A servomotor is bolted to its machine by this piece, which also holds the fixed shaft bearing. Datum: mounting face z = 0, motor side negative.

Requirements:
- Machine: 100 square, pilot 95 j6 x 3 in front, four 9 mm holes on a 115 circle at 45°
- Motor housing: joint at z −23, register bore 91 x 6.5, four M6 screws at (±26.5, ±43) put in from the front, heads 10 x 6 below the face; 3 mm dowel at (43, −26.5)
- Bearing: outer ring 47 x 14, z −8 to −22, 940 N radial, pressed rearward by up to 28 kN
- Bearing retainer: 70 across, back at z −6, eight M5 x 12 screws on a 58 circle, 9.2 deep; its nose, 47 across, enters the bearing's seat and presses on the outer ring through a shim; sealed by a 1.5 mm O-ring round the nose
- Winding: radius 28 to 41.5, begins at z −26; shaft collar 27 turns in the middle
- Joints keep out water jets
- 2,000 a year

The back needs metal round the bearing and the screws, and little elsewhere. Gravity die casting gives that shape cheaply at 2,000 a year, and A356 can be heat-treated to T6 for the bearing's clamp load. Interfaces are then turned, milled and drilled.

Eight pockets, with floors at z −11, hollow the back. The 4 mm ribs between them swell into bosses of 5 mm radius for the M5 threads. The ribs end at z −25, 1 mm short of the winding.

The bearing rests on a shoulder 5 thick with a 41 bore. At 28 kN its shear is 28,000 / (π × 47 × 5) = 38 MPa. Bending brings the estimate to 100, against a yield of 185.

Counterbores 6.5 deep sink the M6 heads by 0.5. A spigot 6 long centres the housing and carries an O-ring groove. A rebate round the bearing's mouth takes the retainer's O-ring.

The part in CadQuery (millimetres):

```python
"""Front flange."""

import math
import cadquery as cq

FLANGE = 100
FLANGE_T = 23
FLANGE_CORNER = 5
FLANGE_EDGE = 0.3  # chamfer round the mounting face
PILOT_D = 95  # j6
PILOT_H = 3
MOUNT_CIRCLE = 115
MOUNT_D = 9  # for M8
TIE_AT = (26.5, 43)  # the four M6 screws that hold the flange to the housing
TIE_BORE = (11, 6.5)  # counterbore: diameter, depth below the mounting face
FLANGE_BACK = 25  # to the ribs in its back
SHOULDER_D = 41
SHOULDER_T = 5  # behind the fixed bearing
SPIGOT_D = 91
SPIGOT_BORE = 85  # as cast
SPIGOT_L = 6
POCKET = (28, 40.2, -11)  # in the back: inner and outer radius, floor
FLANGE_RIB = (4, 5)  # width, radius of its boss
FLANGE_STOCK = 1.2  # on the casting
DOWEL_AT = (43, -26.5)
DOWEL_IN = 6  # pressed so far into the flange
DOWEL_SEAT = 2.98
LEAD = 0.5  # lead-in chamfers
REGISTER_PLAY = 0.01  # comes off the spigot, finish-turned to H7/k6 and drawn home by the M6 screws; with the play at the motor's rear bearing it tilts the mounting face by 0.03, and 0.08 is allowed
GROOVE_W = 2.1
GROOVE_DEPTH = 1.15
GROOVE_AT = 1.9  # from the shoulder of a spigot
RETAINER_D = 70
RETAINER_GAP = 0.2
RETAINER_BACK = -6
RETAINER_REACH = 2  # from its back to the outer ring
RETAINER_CIRCLE = 58
RETAINER_SCREWS = 8
FRONT_BEARING = (20, 47, 14, 28.6, 7.9)  # 6204-2RS C3, fixed
FRONT_BEARING_FACE = RETAINER_BACK - RETAINER_REACH
FRONT_BEARING_BACK = FRONT_BEARING_FACE - FRONT_BEARING[2]
SHOULDER_BACK = FRONT_BEARING_BACK - SHOULDER_T
DRAFT_IN = 3
METRIC = {2.5: (0.45, 2.9), 3: (0.5, 3.4), 4: (0.7, 4.5), 5: (0.8, 5.5), 6: (1, 6.6)}
RETAINER_TAP = (5, 10.5, 12.5)
DRILL_POINT = 140


def tan(degrees):
    return math.tan(math.radians(degrees))


def polar(radius, degrees):
    return radius * math.cos(math.radians(degrees)), radius * math.sin(math.radians(degrees))


def corners(x, y):
    return [(x, y), (-x, y), (-x, -y), (x, -y)]


MOUNT_HOLES = [polar(MOUNT_CIRCLE / 2, 45 + 90 * k) for k in range(4)]
TIE_HOLES = corners(*TIE_AT)
RETAINER_HOLES = [polar(RETAINER_CIRCLE / 2, 360 / RETAINER_SCREWS * k) for k in range(RETAINER_SCREWS)]


def half_section(points):
    """The outline that a round piece is revolved from; points are (radius, z)."""
    return cq.Workplane("XZ").polyline(points).close()


def revolved(points):
    return half_section(points).revolve(360, (0, 0, 0), (0, 1, 0))


def drilled(d, depth, point=DRILL_POINT):
    """A blind hole down from z = 0, with the drill's point."""
    return revolved([(0, 0), (d / 2, 0), (d / 2, -depth), (0, -depth - d / 2 / tan(point / 2))])


def tapped(d, thread, depth):
    """A blind tapped hole down from z = 0."""
    return drilled(d - METRIC[d][0], depth).union(cq.Workplane("XY").circle(d / 2).extrude(-thread))


def spigot_outline(d, play, root, length):
    """(radius, z) down a spigot with its O-ring groove, from the shoulder to the end."""
    r, floor = (d - play) / 2, d / 2 - GROOVE_DEPTH
    steps = [(r, 0), (r, GROOVE_AT), (floor, GROOVE_AT), (floor, GROOVE_AT + GROOVE_W), (r, GROOVE_AT + GROOVE_W), (r, length - LEAD), (r - LEAD, length)]
    return [(x, root - z) for x, z in steps]


def flange_bore():
    """(radius, z) down the flange's bore: retainer pocket, O-ring rebate, bearing seat, shoulder."""
    pocket, seat, rebate = RETAINER_D / 2 + RETAINER_GAP, FRONT_BEARING[1] / 2, RETAINER_BACK - GROOVE_DEPTH
    return [(pocket + 0.3, PILOT_H), (pocket, PILOT_H - 0.3), (pocket, RETAINER_BACK), (seat + GROOVE_W, RETAINER_BACK), (seat + GROOVE_W, rebate),
            (seat + 0.3, rebate), (seat, rebate - 0.3), (seat, FRONT_BEARING_BACK), (SHOULDER_D / 2, FRONT_BEARING_BACK), (SHOULDER_D / 2, SHOULDER_BACK)]


def flange_back():
    """(radius, z) over the flange's back as it is cast: the inside of the spigot, the ribs, and the hub that carries the shoulder."""
    end, foot = -FLANGE_T - SPIGOT_L, POCKET[0] - 0.4
    return [(SPIGOT_BORE / 2, end), (SPIGOT_BORE / 2 + (end + FLANGE_BACK) * tan(DRAFT_IN), -FLANGE_BACK),
            (foot, -FLANGE_BACK), (foot + SHOULDER_BACK + FLANGE_BACK, SHOULDER_BACK), (0, SHOULDER_BACK)]


def pocket_outline(z):
    """One hollow in the flange's back at that depth, between two ribs with their bosses."""
    lean, pitch = (z + FLANGE_BACK) * tan(2.5), 360 / RETAINER_SCREWS

    def on_ribs(radius):
        return [cq.Location(cq.Vector(*polar(radius, a), 0), cq.Vector(0, 0, 1), a) for a in (0, pitch)]

    outline = (
        cq.Sketch()
        .circle(POCKET[1] - lean)
        .circle(POCKET[0] + lean, mode="s")
        .push(on_ribs(RETAINER_CIRCLE / 2))
        .circle(FLANGE_RIB[1] + lean, mode="s")
        .reset()
        .push(on_ribs(RETAINER_CIRCLE * 3 / 4))
        .rect(RETAINER_CIRCLE / 2, FLANGE_RIB[0] + 2 * lean, mode="s")
        .reset()
        .polygon([(0, 0), polar(FLANGE, 0), polar(FLANGE, pitch), (0, 0)], mode="i")
        .reset()
        .vertices()
        .fillet(1.8)
        .reset()
    )
    return outline.moved(cq.Location(cq.Vector(0, 0, z)))


def flange_pocket():
    """One of the eight hollows that are cast into the flange's back; the ribs between them carry the retainer's screws."""
    return (
        cq.Workplane("XY")
        .placeSketch(pocket_outline(-FLANGE_BACK - FLANGE_STOCK), pocket_outline(POCKET[2]))
        .loft(ruled=True)
        .faces(">Z")
        .edges()
        .fillet(1.2)
    )


flange = (
    cq.Workplane("XY")
    .rect(FLANGE, FLANGE)
    .extrude(-FLANGE_T)
    .edges("|Z")
    .chamfer(FLANGE_CORNER)
    .faces(">Z")
    .edges()
    .chamfer(FLANGE_EDGE)
)
pilot = revolved([(0, 0), (PILOT_D / 2, 0), (PILOT_D / 2, PILOT_H - LEAD), (PILOT_D / 2 - LEAD, PILOT_H), (0, PILOT_H)])
spigot = (
    revolved([(0, -FLANGE_T), *spigot_outline(SPIGOT_D, REGISTER_PLAY, -FLANGE_T, SPIGOT_L), *flange_back()])
    .edges("%CIRCLE")
    .filter(lambda e: abs(e.Center().z + FLANGE_BACK) < 1e-4 and e.radius() > POCKET[1])
    .fillet(1.5)
)
flange = flange.union(pilot).union(spigot)
flange = flange.cut(revolved([(0, PILOT_H), *flange_bore(), (0, SHOULDER_BACK)]))

pocket = flange_pocket()
for k in range(RETAINER_SCREWS):
    flange = flange.cut(pocket.rotate((0, 0, 0), (0, 0, 1), 360 / RETAINER_SCREWS * k))

flange = (
    flange.copyWorkplane(cq.Workplane("XY", origin=(0, 0, PILOT_H)))
    .pushPoints(MOUNT_HOLES)
    .hole(MOUNT_D)
    .pushPoints(TIE_HOLES)
    .cboreHole(METRIC[6][1], TIE_BORE[0], TIE_BORE[1] + PILOT_H)
)

retainer_tap = tapped(*RETAINER_TAP)
for x, y in RETAINER_HOLES:
    flange = flange.cut(retainer_tap.translate((x, y, RETAINER_BACK)))

dowel_hole = drilled(DOWEL_SEAT, DOWEL_IN + 1.5).rotate((0, 0, 0), (1, 0, 0), 180)
flange = flange.cut(dowel_hole.translate((*DOWEL_AT, -FLANGE_T)))

result = flange
```
